The lifting deck of a transport robot has a long carrier on each side; this is the right one. Positions are back from its front end, heights above the floor with the deck down.

- Top at 216 mm. A 3 mm aluminium strip lies on it, and on that two load pads, centred at 129 and 788 mm, which carry 2.45 kN each. M4 threads, 16.5 mm each side of the middle, at 23, 235, 447, 682, 894 and 1,001 mm.
- Front lift pin: 20 mm, at 123 mm, height 136; its outer end bears here with 0.7 kN.
- Front pin block, inside: two M8 at 131 mm, heights 177 and 200.
- Rear pin block, inside: four M6 at 847 and 907 mm, heights 178 and 202. Its lift pin is at 851 mm.
- Front cross member, 8 mm thick, inside: M8 at (31, 177), (31, 200) and (64, 188.5).
- Rear bar: steel, front face at 1,009 mm.
- Wheel: 160 mm, axle at 238 mm, height 80, directly below.
- Rest pin: 18 mm, crosses under the outer edge at 779 mm, its top at 168.5 mm.
- Guide post screw: reached from above at 926 mm, 5.75 mm inward of the rail's middle.
- Width up to 62 mm. 300 a year.

The pads need a flat top and the blocks need a wall to screw to, so the rail is a folded channel, open below. It is 4 mm S355, 58.5 mm wide, with two bends. The inner flange is 24 mm deep. The outer one is 47 mm deep and does most of the work.

The rear pad puts at most about 142 N m into the rail. The outer flange alone has a section modulus of 4 × 47²/6 = 1,470 mm³, so it sees under 100 MPa.

The laser gives that flange the rest of its shape at no extra step. It drops to a rounded lug around the front pin, where 0.7 kN on 20 × 4 mm is 9 MPa. Over the wheel an arch leaves 17 mm above the tread. The front 12 mm of the inner flange are cut away for the cross member, and a 12 mm hole in the top lets the post's screw in. The rear end is welded to the bar.

The part in CadQuery (millimetres):

```python
"""Right rail. x runs outward from its middle, y forward with its front end at 575, and z up from the floor."""

import cadquery as cq

SIDES = (-1, 1)
CLEAR = {3: 3.4, 4: 4.5, 5: 5.5, 6: 6.6, 8: 9, 10: 11}
FRAME_T = 4
WALL_IN = 242
WALL_OUT = WALL_IN + FRAME_T
AXLE_Y = 337
WHEEL_D = 160
AXLE_Z = WHEEL_D / 2
LUG_YS, LUG_Z = (452, -276), 136
GUIDE_T = 33
GUIDE_PAD_T = 10
GUIDE_SHIM_T = 2
GUIDE_X = WALL_OUT + GUIDE_PAD_T + GUIDE_SHIM_T
POST_X = GUIDE_X + GUIDE_T / 2
POST_Y = -351
DECK_FRONT, DECK_L, RAIL_IN, RAIL_OUT, RAIL_TOP, RAIL_BOTTOM = 575, 1021, 251, 309.5, 216, 169
REAR_BAR_T = 12
REAR_BAR_Z = 188
RAIL_REAR = DECK_FRONT - DECK_L + REAR_BAR_T
PAD_YS = (446, -213)
PAD_HOLES = 106
RAIL_X, RAIL_W, RAIL_SCREW_X = (RAIL_IN + RAIL_OUT) / 2, RAIL_OUT - RAIL_IN, 16.5
PAD_SCREW_YS, STRIP_SCREW_YS = [y + k * PAD_HOLES for y in PAD_YS for k in SIDES], (128, -426)
MEMBER_T, MEMBER_SCREWS = 8, [(544, 200), (544, 177), (511, 188.5)]
FRONT_LUG_SCREWS = [(444, 200), (444, 177)]
REAR_LUG_SCREWS = [(y, z) for y in (-272, -332) for z in (178, 202)]
LUG_PIN_D = 20

lug = LUG_YS[0]
out = RAIL_W / 2
inner = out - FRAME_T

# folded top, with its inner and outer bends
rail = (
    cq.Workplane("XZ", origin=(0, DECK_FRONT, 0))
    .polyline([
        (-out, RAIL_TOP - 24), (-out, RAIL_TOP), (out, RAIL_TOP), (out, RAIL_TOP - 12),
        (inner, RAIL_TOP - 12), (inner, RAIL_TOP - FRAME_T), (-inner, RAIL_TOP - FRAME_T), (-inner, RAIL_TOP - 24),
    ])
    .close()
    .extrude(DECK_FRONT - RAIL_REAR)
    .edges("|Y").edges(">>Z[-2]").fillet(FRAME_T)
    .edges("|Y").edges(">Z").fillet(2 * FRAME_T)
)

# room for the cross member
rail = rail.cut(
    cq.Workplane("XY", origin=(-out, DECK_FRONT - MEMBER_T - 4, 0))
    .box(2 * FRAME_T + 2, MEMBER_T + 4, RAIL_TOP, centered=False)
)

# outer web, with corners (y, z, radius)
corners = [
    (DECK_FRONT, RAIL_TOP - 12, 0),
    (DECK_FRONT, RAIL_BOTTOM, 2),
    (lug + 55, RAIL_BOTTOM, 5),
    (lug - 3, LUG_Z - 25, 14),
    (lug - 40, RAIL_BOTTOM, 5),
    (-357, RAIL_BOTTOM, 10),
    (RAIL_REAR, REAR_BAR_Z, 0),
    (RAIL_REAR, RAIL_TOP - 12, 0),
]
web = (
    cq.Workplane("YZ", origin=(inner, 0, 0))
    .polyline([(y, z) for y, z, _ in corners])
    .close()
    .extrude(FRAME_T)
)
for y, z, radius in corners:
    if radius:
        web = web.edges(cq.selectors.NearestToPointSelector((out - FRAME_T / 2, y, z))).fillet(radius)
rail = rail.union(web)

rail = rail.cut(
    cq.Workplane("YZ", origin=(inner, 0, 0))
    .pushPoints([(AXLE_Y, AXLE_Z + 5)]).circle(184 / 2)  # arch over the wheel
    .pushPoints([(lug, LUG_Z)]).circle(LUG_PIN_D / 2)  # reamed in line with the socket of its block
    .pushPoints(MEMBER_SCREWS + FRONT_LUG_SCREWS).circle(CLEAR[8] / 2)
    .pushPoints(REAR_LUG_SCREWS).circle(CLEAR[6] / 2)
    .extrude(FRAME_T)
)

rail = rail.cut(
    cq.Workplane("XY", origin=(0, 0, RAIL_TOP))
    .pushPoints([(s * RAIL_SCREW_X, y) for s in SIDES for y in (*PAD_SCREW_YS, *STRIP_SCREW_YS)]).circle(4 / 2)
    .pushPoints([(POST_X - RAIL_X, POST_Y)]).circle(12 / 2)  # the post's screw goes in here, under the strip
    .extrude(-FRAME_T)
)

result = rail
```
